- Job: stiffen the joint between a floor track's side beam and one of its feet. Each foot has two.
- Datum: the beam's outer face (x = 0) and the foot plate's top (z = 0).
- The beam is a 150 mm square steel tube; its face runs up to z = 142.
- The steel foot plate reaches out to x = 100 and is 230 mm long. The stiffeners stand 98 mm either side of its middle.
- A levelling bolt at x = 64, on the plate's middle, carries the foot. Two M12 nuts sit at x = 64, 58 mm either side of the middle, and need a spanner.
- Load: up to 2.5 kN upward at the levelling bolt.
- Indoors, painted with the frame.
- 400 a year.

The bolt pushes up 64 mm from the beam, so the foot tries to fold: 2.5 kN x 64 mm = 160 Nm, or 80 Nm for each of the two stiffeners.

A flat S235 plate, laser-cut and welded along two edges, does this without any bend or machining. It is 94 mm high at the beam and 15 mm thick. Its section modulus there is 15 x 94² / 6 = 22,100 mm³, so the stress is under 4 MPa. That is far below what the steel can take.

The foot edge is 97 mm long and stops 3 mm short of the plate's edge, which leaves a ledge for the weld. The top runs level to x = 42 and then slopes down to a toe 18 mm high, since the bending fades toward the bolt. The nearer face lies 32 mm from the nut's centre, so a spanner still turns.

CAD program (OpenSCAD, mm):

```openscad
// Gusset.

$fn = 96;

reach = 100;
gusset_t = 15;
gusset_h = 94;

length = reach - 3;
toe_h = 18;
top = 42;
radius = 2;

// The two ends of the slope are rounded, the other corners are sharp.
module outline() {
    hull() {
        offset(r = radius) offset(delta = -radius)
            polygon([[0, 0], [length, 0], [length, toe_h], [top, gusset_h], [0, gusset_h]]);
        square([length, toe_h / 2]);
        square([top / 2, gusset_h]);
    }
}

rotate([90, 0, 0])
    linear_extrude(height = gusset_t, center = true)
        outline();
```
